This plate carries a robot along a floor track. Places are (across,along) from the middle of its top, in mm.

- Robot, 500 kg: four M16 on 400 x 300, 16 dowels at (±175,65). Emergency stop: 4 kN sideways, 1 m up.
- Guide blocks below: (±245,±405), each four M10 on 72 x 52.
- Drive: 68 pinion lowered through at (108,−405), M12 on 198 x 136 round it. Its adjuster: M8 at (−40,−405±22).
- End strikers below: (±199,±527.5), two M8 28 apart, 8 dowel between.
- Chain carrier below: M5 at (±35,−181). Its lifting tongue, 71 x 5, stands up through the cable hatch at (−44,−212.5). Robot cables rise at (−44,−243).
- Pump stand: M6 at (−114,−395), (−114,−315), (−114,−235).
- Oil distributor: M5 at (−217,−390±58). Felt gear's axle below: M12 at (110,−515), oil port M6 above.
- Sockets, screwed into the plate: M20 x 1.5 at (−62,−322), M16 x 1.5 at (−26,−312). Gland: M12 x 1.5 at (−126,−462). Oil tubes: (−182,−265). Earth below: M5, (−15,−520).
- Sensor bracket: M5 in the far edge, at −163 and −145.
- Tube and cable clips: M4 below at (±266,−130), (±266,200), (110,−338), (−5,−440), (−136,−390), (−185,−170), (−185,80) and (−185,330), and above at (−60,−494).

Covers stand at ±305. Static sag: 0.3. 60 a year.

Stiffness between the guide blocks sets the thickness. The robot's screws load the plate 255 mm in from blocks that stand 810 mm apart. At 28 mm thick it sags about 0.2 mm under 500 kg. At 20 mm it would sag over 0.5. The emergency stop puts about 6 kN on each loaded block, and some 42 MPa in the plate at the robot's screws.

I flame-cut S235 plate to 590 x 1,080 mm and mill it. That leaves 10 mm to each cover, and its ends finish flush with the strikers.

The M16 threads go right through, so they get the full 28 mm. The block screws are sunk 11 mm from above. The pinion's hole is 80 mm, which gives 6 mm all round to lower the drive clear of the rack and push it into mesh. The cable hatch is 72 x 94 mm with 18 mm corners. Its edges are chamfered 2 mm on both faces to spare the cables. The felt gear's M12 from below and M6 from above meet inside the plate, so that the oil passes through. Apart from these and the cable gland's, the smaller threads are blind.

The model, in build123d:

```python
"""Deck."""

import math
from build123d import *

PITCH = {4: 0.7, 5: 0.8, 6: 1.0, 8: 1.25, 10: 1.5, 12: 1.75, 16: 2.0}  # ISO 261, coarse
TAP_DRILL = {4: 3.3, 5: 4.2, 6: 5.0, 8: 6.8, 10: 8.5, 12: 10.2, 16: 14.0}
CLEAR = {4: 4.5, 5: 5.5, 6: 6.6, 8: 9.0, 10: 11.0, 12: 13.5, 16: 17.5}  # ISO 273, medium
SINK = {5: (10, 7.5), 6: (11, 7), 8: (15, 9), 10: (18, 11)}  # counterbores for ISO 4762: across, deep
CORNER_R = 4
BUFFER_X = 199
RAIL_X = 245
BLOCK_HOLES = (72, 52)
TOOTH_PITCH = 20 / 3
RACK_X = 140
PINION_TEETH = 30
PINION_R = PINION_TEETH * TOOTH_PITCH / (2 * math.pi)
FELT_TEETH = 28
FELT_INSET = 25
FELT_R = FELT_TEETH * TOOTH_PITCH / (2 * math.pi)
AXLE_STUD = 12
OIL_PORT = 6
DECK_W = 590
DECK_L = 1080
DECK_T = 28
BLOCK_Y = 405
ROBOT_SPAN, ROBOT_SCREW, ROBOT_DOWEL, ROBOT_DOWELS = (400, 300), 16, 16, [(-175, 65), (175, 65)]
HATCH_AT, HATCH_W, HATCH_L, HATCH_R = (-44, -243), 72, 94, 18  # the robot's cables come up through it with their plugs on
STRIKER_L = 25
STRIKER_SPAN = 28
STRIKER_DOWEL = 8
STRIKER_DOWEL_DEPTH = 14
GEAR_AT, PINION_WAY = (RACK_X - PINION_R, -405), 80
FELT_AT = (RACK_X - FELT_R, FELT_INSET - DECK_L / 2)
MOUNT_W = 236
MOUNT_SPAN = (198, 136)
ADJUSTER_W = 20
ADJUSTER_GAP = 20
ADJUSTER_SPAN = 44
ADJUSTER_X = GEAR_AT[0] - MOUNT_W / 2 - ADJUSTER_GAP - ADJUSTER_W / 2
PUMP_AT = (-92, -315)
STAND_SCREWS = [(-22, y) for y in (-80, 0, 80)]
METER_AT = (-217, -390)
METER_SPAN = 116
TUBE_WAY = 22
TUBE_WAY_AT = (-182, -265)
CLIP_REACH = 10
WAY_EDGE = 2
CARRIER_SCREWS = [(s * 35, -181) for s in (-1, 1)]
SOCKETS = {"motor": (23, 20, 27, 8, 12, 2), "encoder": (17, 16, 19, 12, 8, 0.6), "io": (12, 16, 19, 8, 5.5, 0.8)}
DECK_SOCKETS = {"motor": (-62, -322), "encoder": (-26, -312)}
GLAND_AT = (-126, -462)
GLAND_D = 12
EARTH_AT = (-15, -520)
HANGER_X = -150
HANGER_SCREWS = [(HANGER_X + x, DECK_L / 2, -DECK_T / 2) for x in (-13, 5)]
LEADS_X = -175
TUBE_RUN_X, TUBE_CROSS_Y, TUBE_EDGE_Y = 256, -348, -504
UNDER_CLIPS = [*[(s * (TUBE_RUN_X + CLIP_REACH), y, 90 - 90 * s) for s in (-1, 1) for y in (-130, 200)],
               (110, TUBE_CROSS_Y + CLIP_REACH, 90), (EARTH_AT[0] + CLIP_REACH, -440, 0)]
LEAD_CLIPS = [*[(LEADS_X - CLIP_REACH, y, 180) for y in (-170, 80, 330)], (GLAND_AT[0] - CLIP_REACH, -390, 180)]
TOP_CLIPS = [(-60, TUBE_EDGE_Y + CLIP_REACH, -90)]


def corners(span, at=(0, 0)):
    return [(at[0] + i * span[0] / 2, at[1] + j * span[1] / 2) for i, j in ((-1, -1), (-1, 1), (1, 1), (1, -1))]


def pair(span, at=(0, 0)):
    return [(at[0], at[1] + s * span / 2) for s in (-1, 1)]


BLOCKS = corners((2 * RAIL_X, 2 * BLOCK_Y))
BLOCK_SCREWS = [p for block in BLOCKS for p in corners(BLOCK_HOLES, block)]
STRIKERS = corners((2 * BUFFER_X, DECK_L - STRIKER_L))
STRIKER_SCREWS = [(x + s * STRIKER_SPAN / 2, y) for x, y in STRIKERS for s in (-1, 1)]
MOUNT_SCREWS = corners(MOUNT_SPAN, GEAR_AT)
ADJUSTER_SCREWS = pair(ADJUSTER_SPAN, (ADJUSTER_X, GEAR_AT[1]))
STAND_FEET = [(PUMP_AT[0] + x, PUMP_AT[1] + y) for x, y in STAND_SCREWS]
DECK_TOP_TAPS = [(4, 10, [p[:2] for p in TOP_CLIPS]), (5, 10, pair(METER_SPAN, METER_AT)),
                 (6, 12, STAND_FEET), (OIL_PORT, 11, [FELT_AT]), (8, 16, ADJUSTER_SCREWS), (12, 17, MOUNT_SCREWS)]
DECK_UNDER_TAPS = [(4, 10, [p[:2] for p in UNDER_CLIPS + LEAD_CLIPS]), (5, 12, [EARTH_AT]), (8, 16, STRIKER_SCREWS), (AXLE_STUD, 16, [FELT_AT])]
DECK_EDGE_TAP = (5, 10)


def drill_depth(d, depth):
    return depth + round(2 * PITCH[d] - 0.01)


def tapped(d, depth):
    CounterBoreHole(TAP_DRILL[d] / 2, d / 2, depth, drill_depth(d, depth))


def reamed(d, depth):
    CounterBoreHole(d / 2 - 0.1, d / 2, depth, depth + 0.5)


def counterbored(d):
    CounterBoreHole(CLEAR[d] / 2, SINK[d][0] / 2, SINK[d][1])


with BuildPart() as deck:
    with BuildSketch():
        RectangleRounded(DECK_W, DECK_L, CORNER_R)
        with Locations(HATCH_AT):
            RectangleRounded(HATCH_W, HATCH_L, HATCH_R, mode=Mode.SUBTRACT)
    extrude(amount=-DECK_T)
    chamfer([edge for face in deck.faces().filter_by(Axis.Z) for edge in face.inner_wires()[0].edges()], WAY_EDGE)
    for d, places in ((PINION_WAY, [GEAR_AT]), (ROBOT_SCREW, corners(ROBOT_SPAN)), (ROBOT_DOWEL, ROBOT_DOWELS),
                      *[(SOCKETS[name][1], [at]) for name, at in DECK_SOCKETS.items()], (GLAND_D, [GLAND_AT])):
        with Locations(*places):
            Hole(d / 2)
    with Locations(TUBE_WAY_AT, Location((*TUBE_WAY_AT, -DECK_T), (180, 0, 0))):
        CounterSinkHole(TUBE_WAY / 2, TUBE_WAY / 2 + WAY_EDGE, counter_sink_angle=90)
    with Locations(*[Location(point, (-90, 0, 0)) for point in HANGER_SCREWS]):
        tapped(*DECK_EDGE_TAP)
    with Locations(*BLOCK_SCREWS):
        counterbored(10)
    with Locations(*CARRIER_SCREWS):
        counterbored(5)
    for d, depth, places in DECK_TOP_TAPS:
        with Locations(*places):
            tapped(d, depth)
    for d, depth, places in DECK_UNDER_TAPS:
        with Locations(*[Location((x, y, -DECK_T), (180, 0, 0)) for x, y in places]):
            tapped(d, depth)
    with Locations(*[Location((x, y, -DECK_T), (180, 0, 0)) for x, y in STRIKERS]):
        reamed(STRIKER_DOWEL, STRIKER_DOWEL_DEPTH)

result = deck.part
```
